- Closes the left end of a drone's foam stabiliser and joins it to the fin, so that the tail can be taken off.
- Datum: x aft-negative from the leading edge, depth inboard from the fin's face, z up from the flat underside, in mm.
- Section at the end: 170 chord, about 19 thick. The foam core ends at depth 1.5.
- The core has a pocket, open below, at x -96 to -33, 15 high and reaching depth 33.6. A 2 thick cover strip continues its underside.
- Spar: 8 across, at x -42, z 9, ending at depth 15.6.
- The fin's ledge lies under the underside. Two M3 screws come up through it at x -48 and -78, depth 9.
- A servo plug, 10 × 6, passes to the fin at x -63, z 5, with its joint at depth 17.
- Load: 15 N down. Rain. 20 a year.

This piece joins foam, a carbon spar and two screws in a small space. Sintered PA12 can combine a thin end plate, a spar socket and screw bosses in one part.

The end plate is 1.5 mm thick and follows the section, so it seals the core and fills the gap to the fin. A 2 mm tongue runs 32 mm into the core's pocket, flush with the underside, and carries the sleeve and the bosses. It hardly touches the foam, since the pocket is 15 mm high; the glue area is the end plate's inner face on the core's end, about 1300 mm².

The spar enters a sleeve of 11.6 mm outside diameter for 14 mm, with 0.2 mm all round for glue. A 4 mm web ties the sleeve to the tongue. Load therefore passes from spar to screws without crossing the foam.

Two bosses, 9 mm across and 9 mm high, take heat-set M3 inserts, because the joint is undone for transport. Between them a notch 13 mm wide and 10 mm high lets the plug through; the fin's ledge covers it from below.

The part in CadQuery (millimetres):

```python
"""Left end rib. y runs outboard from the aircraft's middle; the fin's face is at y = 378, so the brief's depth is 378 - y."""

import cadquery as cq

BOND = 0.1  # room for glue in foam, and between ground or machined faces
SLIP = 0.2  # room on each side of what is bonded into a sintered or laser-cut piece
INSERT = {3: 5, 4: 6, 5: 8}  # lengths of the heat-set inserts
STRIP = 2
SERVO_CONNECTOR = (10, 6, 8)  # three pins, at the stabiliser's ends
BOOM_Y = 387
TAIL_HALF = 9
EDGE_HALF = 0.65
STAB_CHORD = 170
STAB_FLAT = (-97, -34)
STAB_CORNERS = [(-STAB_CHORD, TAIL_HALF - EDGE_HALF, 0), (STAB_FLAT[0], 0, 15), (-16.9, 0, 74), (2.3, 8.7, 2), (-6, 13.5, 24),
                (-37.2, 19, 255), (-90.7, 18.7, 495), (-STAB_CHORD, TAIL_HALF + EDGE_HALF, 0)]  # x, z, radius
STAB_SPAR_X, STAB_SPAR_Z, STAB_SPAR_D = -42, TAIL_HALF, 8
STAB_CELL_R = 5.5
END_RIB, END_BLOCK, STAB_SOCKET = 1.5, 32, 18
STAB_END = BOOM_Y - TAIL_HALF - END_RIB
STAB_SCREW_X, STAB_SCREW_Y, STAB_LEAD_X, STAB_PLUG_Y, STAB_PLUG_WAY = (-48, -78), 369, -63, 361, 13
STAB_PLUG_Z = STRIP + SERVO_CONNECTOR[1] / 2


def about(middle, size):
    return middle - size / 2, middle + size / 2


def block(xs, ys, zs):
    """A box between these limits."""
    size = [b - a for a, b in (xs, ys, zs)]
    return cq.Workplane("XY").box(*size, centered=False).translate((xs[0], ys[0], zs[0]))


def aerofoil(y):
    """Tangent arcs round the section's corners."""
    points = [cq.Vector(x, z) for x, z, _ in STAB_CORNERS]
    sides = [b - a for a, b in zip(points, points[1:])]
    normals = [cq.Vector(side.y, -side.x).normalized() for side in sides]
    section = cq.Workplane("XZ", origin=(0, y, 0)).moveTo(points[0].x, points[0].y)
    for corner, (_, _, radius), before, after in zip(points[1:], STAB_CORNERS[1:], normals, normals[1:]):
        middle = (before + after).normalized()
        centre = corner - middle * (radius / middle.dot(before))
        start, halfway, end = [centre + normal * radius for normal in (before, middle, after)]
        section = section.lineTo(start.x, start.y).threePointArc((halfway.x, halfway.y), (end.x, end.y))
    return section.lineTo(points[-1].x, points[-1].y).close()


def make_left_end_rib():
    """Closes the stabiliser's end, takes its spar, and is screwed to the fin's ledge. The elevator's plug lies in its notch, which the ledge covers."""
    inner, bed = STAB_END - END_BLOCK, (STAB_FLAT[0] + 1 + BOND, STAB_FLAT[1] - 1)
    screws = [(x, STAB_SCREW_Y) for x in STAB_SCREW_X]

    rib = aerofoil(STAB_END).extrude(-END_RIB)
    ledge = block(bed, (inner, STAB_END + END_RIB), (0, STRIP)).edges("|Z and <Y").fillet(STAB_CELL_R)
    spar_boss = (
        cq.Workplane("XZ", origin=(STAB_SPAR_X, inner + 4, STAB_SPAR_Z))
        .circle((STAB_SPAR_D + 3.6) / 2)
        .extrude(-(END_BLOCK - 4))
    )
    web = block(about(STAB_SPAR_X, 4), (inner + 4, STAB_END), (0, STAB_SPAR_Z))
    screw_bosses = cq.Workplane("XY").pushPoints(screws).circle(9 / 2).extrude(9)

    socket = (
        cq.Workplane("XZ", origin=(STAB_SPAR_X, inner, STAB_SPAR_Z))
        .circle(STAB_SPAR_D / 2 + SLIP)
        .extrude(-STAB_SOCKET)
    )
    # Holes for heat-set inserts, with room for the screw's tip.
    insert_holes = cq.Workplane("XY").pushPoints(screws).circle((3 + 1) / 2).extrude(INSERT[3] + 1.5)
    notch = block(about(STAB_LEAD_X, STAB_PLUG_WAY), (STAB_PLUG_Y + 2, BOOM_Y), (-1, 2 * STAB_PLUG_Z))

    return (
        rib.union(ledge)
        .union(spar_boss)
        .union(web)
        .union(screw_bosses)
        .cut(socket)
        .cut(insert_holes)
        .cut(notch)
    )


result = make_left_end_rib()
```
